For transport, customs officers or the owner want to seal a carrier's double doors. Each door gets a fitting near its foot, and a padlock or wire seal passes through both. You design this fitting; the other door carries the same piece turned round.

Measure from the seam between the doors. The fitting's upright end stands 38 from it, so the two ends face each other 76 apart. A shackle of up to 12 mm must pass, with play to tilt. The skin is flat 6 mm aluminium, and the piece is welded on. A bar on the same level begins 265 from the seam; 95 of height is flat. Stay within 45 of the skin, and give passing legs nothing to catch on. 480 a year.

The eye must stand upright next to the seam, yet the fitting should not be a hook for clothing. So I make a low wedge: 29 high at the eye, sloping to 6 at the far end, 156 long and 66 wide. It is milled from flat 6061-T6 bar, which welds to the door. The slope helps only legs that come from the far end: in the gap of 76 the upright ends could still catch, and so could sharp edges anywhere on top. All upper edges are therefore rounded by 2. That alone would still leave a step of 29 at each upright end. So 12 of the 13 mm of metal at each side of the eye also run on towards the seam as a cheek, 28 long: level for 4, then sloping from 29 to 6. The cheeks end 38 - 28 = 10 from the seam, make the piece 156 + 28 = 184 long, and leave 66 - 2 x 12 = 42 open for the shackle, 2 more than the eye. A leg is broader than that, so it slides up over the cheeks; a loose strap can still catch at the eye.

The eye is 40 wide and 16 high, so a 12 mm shackle passes and can tilt. It goes through an 8 mm end wall, with 13 mm of metal at each side and 4 above. To join both eyes the shackle must span the gap and two end walls, 76 + 2 x 8 = 92. A common padlock is too short for that; it takes one with a long shackle, at least 100 clear inside.

Behind the eye the wedge is hollowed to a frame with 8 mm walls. This gives the shackle or seal room to turn back, and the two long sides brace the end wall against a pull towards the seam. A floor of 2 mm ties the frame together while it is milled and welded. It has no opening: the skin behind it is closed, so a slot would serve nothing and let water in under the floor.

The part in FreeCAD (millimetres):

```python
"""Lower hasp. X runs away from the seam and is 0 at the upright end, 38 from the seam; the cheeks lie before it. The door's skin is at z = 0."""

import FreeCAD as App
import Part
from FreeCAD import Vector

HASP = (156, 66, 29)
HASP_WALL = 8
HASP_FLOOR = 2
HASP_TOE = 6
HASP_EYE = (40, 16)
HASP_EYE_Z = 17
HASP_BLEND = 6.5
HASP_CHEEK = (28, 12, 5)  # length, width, and the radius of its corners
HASP_LEVEL = (-4, 24)  # the top is level from the cheeks to past the hollow's first corners
HASP_CREST = 6  # where the level top turns into its slopes
HASP_ROUND = 2  # on all upper edges, for passing legs

X, Y, Z = Vector(1, 0, 0), Vector(0, 1, 0), Vector(0, 0, 1)


def prism(points, direction):
    """A closed outline, extruded."""
    return Part.Face(Part.makePolygon(points + points[:1])).extrude(direction)


def edges_along(shape, axis):
    """The straight edges parallel to an axis."""
    return [e for e in shape.Edges if isinstance(e.Curve, Part.Line) and abs(e.tangentAt(e.FirstParameter).dot(axis)) > 0.999]


def is_upright(face):
    u0, u1, v0, v1 = face.ParameterRange
    return abs(face.normalAt((u0 + u1) / 2, (v0 + v1) / 2).z) < 0.01


def hasp():
    """A framed foot whose sides rise to an upright eye beside the seam; a padlock or a seal goes through the eyes of both leaves."""
    length, width, height = HASP
    reach, cheek, corner = HASP_CHEEK

    outline = [(-reach, 0), (length, 0), (length, HASP_TOE), (HASP_LEVEL[1], height), (HASP_LEVEL[0], height), (-reach, HASP_TOE)]
    side = prism([Vector(x, -width, z) for x, z in outline], Vector(0, 2 * width, 0))
    side = side.makeFillet(HASP_CREST, [e for e in edges_along(side, Y) if e.CenterOfMass.z > height - 0.01])

    outer = width / 2
    inner = outer - cheek  # the shackle's way between the cheeks
    outline = [(-reach, -outer), (length, -outer), (length, outer), (-reach, outer), (-reach, inner), (0, inner), (0, -inner), (-reach, -inner)]
    plan = prism([Vector(x, y, 0) for x, y in outline], Vector(0, 0, 2 * height))
    plan = plan.makeFillet(corner, [e for e in edges_along(plan, Z) if e.CenterOfMass.x < -reach + 0.01])
    plan = plan.makeFillet(HASP_WALL, [e for e in edges_along(plan, Z) if e.CenterOfMass.x > length - 0.01])
    frame = side.common(plan).removeSplitter()

    hollow = Part.makeBox(length - 2 * HASP_WALL, width - 2 * HASP_WALL, height, Vector(HASP_WALL, HASP_WALL - width / 2, HASP_FLOOR))
    hollow = hollow.makeFillet(HASP_BLEND, edges_along(hollow, Z))
    frame = frame.cut(hollow).removeSplitter()

    walls = [f for f in frame.Faces if is_upright(f)]
    frame = frame.makeFillet(HASP_ROUND, [e for f in walls for e in f.Edges if min(v.Z for v in e.Vertexes) > HASP_FLOOR + 1])

    eye = Part.makeBox(HASP_WALL + 2, HASP_EYE[0], HASP_EYE[1], Vector(0, -HASP_EYE[0] / 2, HASP_EYE_Z - HASP_EYE[1] / 2))
    eye = eye.makeFillet(4.5, edges_along(eye, X))
    return frame.cut(eye).removeSplitter()


result = hasp()
Part.show(result)
```
